This frame joins a vacuum pump to its motor and carries both. Positions are (across, up) in mm from the shaft axis; lengths run from the pump's face.

- Pump: 44.95 mm spigot, four M6 threads at (±34, 32) and (±25, −34).
- Oil case, on the same face: gasket 132 mm wide, from 68 below to 83 above the axis. Four M6 screws at (±58, 76) and (±58, −55) reach 12 mm past the face.
- Motor: IEC 71 B14 face at 80 mm, 70 mm spigot, four M6 threads on 85 mm at 45°. It weighs 8 kg, centred about 90 mm beyond its face.
- Base: top 75 below the axis, M6 screws at ±50 across, 28 and 52 along.
- Handle on top: M5 screws at ±46.5 across, 21 along; lifting load 225 N.
- Inside, a 42 mm coupling turns. Spanners must reach the pump and motor bolts from both sides.
- Width up to 150 mm.
- 3,000 a year.

The two spigots must share one axis, so I make one piece and bore 45 mm and 70 mm through its end walls. It is a box 134 mm wide, 160 mm high and 80 mm long, in A356.

Each side has a window 59 × 103 mm for spanners. The room inside is 140 mm high, taller than the windows, so a metal core couldn't be drawn. I cast it in a gravity die on a sand core.

Through an open window a hand can reach the turning coupling, 46 mm in from the side face. So each side has two M4 threads through its 6 mm wall, 40 along, at 64 above and 51 below the axis. They hold a 1 mm steel cover, 75 × 125 mm, with holes of 6 mm at most. I ask the pump's designer for two such covers, each with two M4 × 8 button-head screws; the pump mustn't run without them. The covers come off for the spanners; with 2.2 mm screw heads the width is 134 + 2 × 3.2 = 140.4 mm, within the 150 mm. They also close the room to the mains plug, which is stowed there beside the coupling, so I ask the cord's designer to tie the plug to the turns of cord round the motor instead.

The end walls, top and bottom are 10 mm thick, because they carry the bolts and threads; the sides are 6 mm. The motor's overhang gives 8 kg × 9.81 × 0.09 m = 7 N·m. Over bolt rows 60 mm apart that is about 60 N a bolt.

The case screws need 14 mm of thread, more than the wall has. Bosses reaching 20 mm in from the face take them and keep the tapped holes blind. The pump bolts bear on 15 mm bosses that stand 3 mm above the wall. The inside corners have 4 mm radii.

The model, in FreeCAD:

```python
"""Bracket."""

import math
import FreeCAD as App
import Part
from FreeCAD import Vector

AXIS = 105
CLEAR = {3: 3.4, 4: 4.5, 5: 5.5, 6: 6.6}
COARSE = {2.5: 0.45, 3: 0.5, 4: 0.7, 5: 0.8, 6: 1}
FOOT_H = 13
BASE_H = 17
RAIL_Y = 50
BASE_BOLTS = [(x, y) for x in (-12, 12) for y in (-RAIL_Y, RAIL_Y)]
BRACKET_L, BRACKET_W, BRACKET_TOP = 80, 134, 85
BRACKET_LOW = FOOT_H + BASE_H - AXIS
BRACKET_END, BRACKET_SIDE, BRACKET_DECK, BOSS_D, BOSS_H, CASE_BOSS_H = 10, 6, 10, 15, 13, 20
WINDOW_W, WINDOW_LOW, WINDOW_TOP, WINDOW_R = 59, -45, 58, 4
COVER_SCREWS = (WINDOW_LOW - 6, WINDOW_TOP + 6)  # a cover on each window keeps hands off the coupling
MOTOR_SPIGOT = 70
MOTOR_PCD = 85
HANDLE_X = 21
HANDLE_L = 108
HANDLE_LEG = 15
HANDLE_Y = (HANDLE_L - HANDLE_LEG) / 2
PUMP_BOLTS = [(-34, 32), (34, 32), (25, -34), (-25, -34)]
NOSE_D = 45
CASE_SCREWS = [(u, v) for u in (-58, 58) for v in (76, -55)]
UP = Vector(0, 0, 1)
DOWN = Vector(0, 0, -1)
FROM_TOP = Vector(0, -1, 0)


def level(points, z):
    return [Vector(u, v, z) for u, v in points]


def polar(r, angle):
    return r * math.cos(math.radians(angle)), r * math.sin(math.radians(angle))


def pilot(d, depth, kind):
    """Diameter and depth of the drilled hole under a thread."""
    if kind == "tap":
        pitch = COARSE[d]
        return d - pitch, depth + 3 * pitch
    return d, depth


MOTOR_BOLTS = [polar(MOTOR_PCD / 2, a) for a in range(45, 360, 90)]
# places, along, d, depth, kind
BRACKET_HOLES = [
    # case screws
    (level(CASE_SCREWS, 0), UP, 6, 14, "tap"),
    # pump bolts
    (level(PUMP_BOLTS, 0), UP, CLEAR[6], BOSS_H + 1, "drill"),
    # motor bolts
    (level(MOTOR_BOLTS, BRACKET_L), DOWN, CLEAR[6], BRACKET_END + 1, "drill"),
    # handle screws
    ([Vector(u, BRACKET_TOP, HANDLE_X) for u in (-HANDLE_Y, HANDLE_Y)], FROM_TOP, 5, BRACKET_DECK + 2, "tap"),
    # base screws
    ([Vector(y, BRACKET_LOW, BRACKET_L / 2 + x) for x, y in BASE_BOLTS], Vector(0, 1, 0), 6, BRACKET_DECK + 2, "tap"),
    # cover screws, through each side
    *[([Vector(side * BRACKET_W / 2, v, BRACKET_L / 2) for v in COVER_SCREWS], Vector(-side, 0, 0), 4, BRACKET_SIDE + 2, "tap")
      for side in (-1, 1)],
]


def bore(body, d, z0, z1, at=((0, 0),)):
    return body.cut([Part.makeCylinder(d / 2, z1 - z0, place) for place in level(at, z0)])


def drill(body, holes):
    for places, along, size, length, kind in holes:
        d, depth = pilot(size, length, kind)
        point = d / 2 * math.tan(math.radians(20))
        for place in places:
            tool = Part.makeCylinder(d / 2, depth, place, along)
            tool = tool.fuse(Part.makeCone(d / 2, 0, point, place + along * depth, along))
            if size > d:
                tool = tool.fuse(Part.makeCylinder(size / 2, length, place, along))
            body = body.cut(tool)
    return body


def bracket_hollow(reach=BRACKET_W / 2):
    """The room round the coupling, with a window to each side and bosses for the screws."""
    room = Part.makeBox(BRACKET_W - 2 * BRACKET_SIDE,
                        BRACKET_TOP - BRACKET_LOW - 2 * BRACKET_DECK,
                        BRACKET_L - 2 * BRACKET_END,
                        Vector(-BRACKET_W / 2 + BRACKET_SIDE, BRACKET_LOW + BRACKET_DECK, BRACKET_END))
    room = room.makeFillet(WINDOW_R, room.Edges)

    window = Part.makeBox(2 * reach, WINDOW_TOP - WINDOW_LOW, WINDOW_W,
                          Vector(-reach, WINDOW_LOW, (BRACKET_L - WINDOW_W) / 2))
    window = window.makeFillet(WINDOW_R, [e for e in window.Edges if e.BoundBox.XLength > reach])
    hollow = room.fuse(window).removeSplitter()

    hollow = bore(hollow, BOSS_D, 0, BOSS_H, PUMP_BOLTS)
    feet = [e for e in hollow.Edges
            if e.isClosed() and abs(e.CenterOfMass.z - BRACKET_END) < 0.001]
    hollow = hollow.makeFillet(2, feet)
    return bore(hollow, BOSS_D - 2, 0, CASE_BOSS_H, CASE_SCREWS)


bracket = Part.makeBox(BRACKET_W, BRACKET_TOP - BRACKET_LOW, BRACKET_L,
                       Vector(-BRACKET_W / 2, BRACKET_LOW, 0))
bracket = bracket.cut(bracket_hollow())
bracket = bore(bracket, NOSE_D, 0, BRACKET_END)
bracket = bore(bracket, MOTOR_SPIGOT, BRACKET_L - BRACKET_END, BRACKET_L)
bracket = drill(bracket, BRACKET_HOLES)

result = bracket.removeSplitter()
Part.show(result)
```
